- What it does: covers the thumb's root on a fingerless glove for the sound hand. The glove holds a palm button that the wearer presses by clenching.
- Datum: middle of the wrist edge; x toward the thumb, y toward the fingers, z up from the table, palm up.
- Joins the palm and back panels along the plane x = 41. Those panels are 1.5 mm thick and meet each other at z = 22.
- The thumb's middle is at z = 18. Its outer side is at x = 45 where y = 40, x = 59 where y = 64, and x = 65 near y = 84. It is 21 to 23 mm thick.
- The thumb's end stays bare. An elastic binding 3.5 mm wide is sewn round the opening.
- Stretched each time the glove goes on.
- One a set, 30,000 a year.

The thumb leaves the palm at an angle and swells toward its middle joint, so a flat pattern would need a seam over the ball of the thumb. I take one piece of 1.5 mm neoprene, eased over the thumb of a last, then trimmed at its seam and its tip. The thickness matches the panels, so the seam has no step.

The trim at x = 41 is one flat plane, which keeps the seam beside the palm and away from the gripping side of the thumb. The cloth wraps over, round and under the thumb in one run.

It ends at y = 84, square to the hand. That leaves the thumb's end free to feel and hold things, and gives the elastic binding a plain edge to follow.

The model, in build123d:

```python
"""Mirror thumb."""

import math
from functools import cache
from build123d import *

CUFF_T = 1.5
MIRROR_H = 36
MIRROR_L = 110
MIRROR_EDGE = 9
MIRROR_SEAM_X = 41
MIRROR_THUMB_Y = 84
MIRROR_ROWS = [(-4, -33, 33, 1, 16), (16, -33, 34, 0.6, 16), (38, -41, 37, 0.1, 15), (60, -47, 39, 1, 14), (88, -48, 40, 6, 12)]  # y, edges, underside, radius
MIRROR_FINGERS, MIRROR_FINGER_D, MIRROR_FINGER_Z, MIRROR_CURL = [-35.5 + 21.3 * i for i in range(4)], 20.4, 20, 9
MIRROR_THUMB_ROWS = [(14, 29, 9), (40, 47, 12), (64, 61, 13), (86, 67, 12)]  # y, outer edge, radius


def tan(degrees):
    return math.tan(math.radians(degrees))


def polar(radius, degrees):
    return Vector(radius * math.cos(math.radians(degrees)), radius * math.sin(math.radians(degrees)))


def across(y):
    """The x-z plane at y; it faces -y."""
    return Plane.XZ.offset(-y)


def hull(circles, less=0.0):
    """A wire drawn tight round circles (x, y, radius), listed anticlockwise."""
    rounds = [(Vector(x, y), r - less) for x, y, r in circles]
    pairs = list(zip(rounds, rounds[1:] + rounds[:1]))
    normals = [math.degrees(math.atan2((b - a).Y, (b - a).X) - math.acos((ra - rb) / (b - a).length)) for (a, ra), (b, rb) in pairs]
    edges = []
    for i, ((a, ra), (b, rb)) in enumerate(pairs):
        first, sweep_angle = normals[i - 1], (normals[i] - normals[i - 1]) % 360
        edges.append(Edge.make_three_point_arc(*(a + polar(ra, first + sweep_angle * f) for f in (0, 0.5, 1))))
        edges.append(Edge.make_line(a + polar(ra, normals[i]), b + polar(rb, normals[i])))
    return Wire(edges)


def facing(origin, direction):
    return Plane(origin, z_dir=direction)


def pouch(rows, edge, less):
    """A loft through rows (y, circles), closed past the last one with an edge of that radius."""
    end, last = rows[-1]
    turns = [math.radians(a) for a in range(0, 91, 18)]
    cap = [across(end + (edge - less) * math.sin(a)) * hull(last, edge - (edge - less) * math.cos(a)) for a in turns]
    return Solid.make_loft([across(y) * hull(circles, less) for y, circles in rows]).fuse(Solid.make_loft(cap))


def finger_stub(x, less):
    return Solid.make_cylinder(MIRROR_FINGER_D / 2 - less, 31, facing((x, MIRROR_L - 25, MIRROR_FINGER_Z), (0, 1, tan(MIRROR_CURL))))


def mirror_thumb_form(less):
    return pouch([(y, [(10, MIRROR_H / 2, r), (x - r, MIRROR_H / 2, r)]) for y, x, r in MIRROR_THUMB_ROWS], MIRROR_EDGE / 2, less)


@cache
def mirror_form(less):
    """An open palm with four finger stubs and a thumb, so much smaller all round."""
    palm = [(y, [(x0 + r, MIRROR_H - r, r), (x0 + r, under + r, r), (x1 - r, under + r, r), (x1 - r, MIRROR_H - r, r)]) for y, x0, x1, under, r in MIRROR_ROWS]
    return pouch(palm, MIRROR_EDGE, less).fuse(mirror_thumb_form(less), *(finger_stub(x, less) for x in MIRROR_FINGERS))


outer = mirror_form(0)
inner = mirror_form(CUFF_T)
low = (MIRROR_SEAM_X, 0, -10)
high = (100, MIRROR_THUMB_Y, 100)
frame = Location()

with BuildPart() as part:
    add(frame.inverse() * outer)
    add(Solid.make_box(*(Vector(high) - Vector(low)), Plane(low)), mode=Mode.INTERSECT)
    add(frame.inverse() * inner, mode=Mode.SUBTRACT)

result = part.part
```
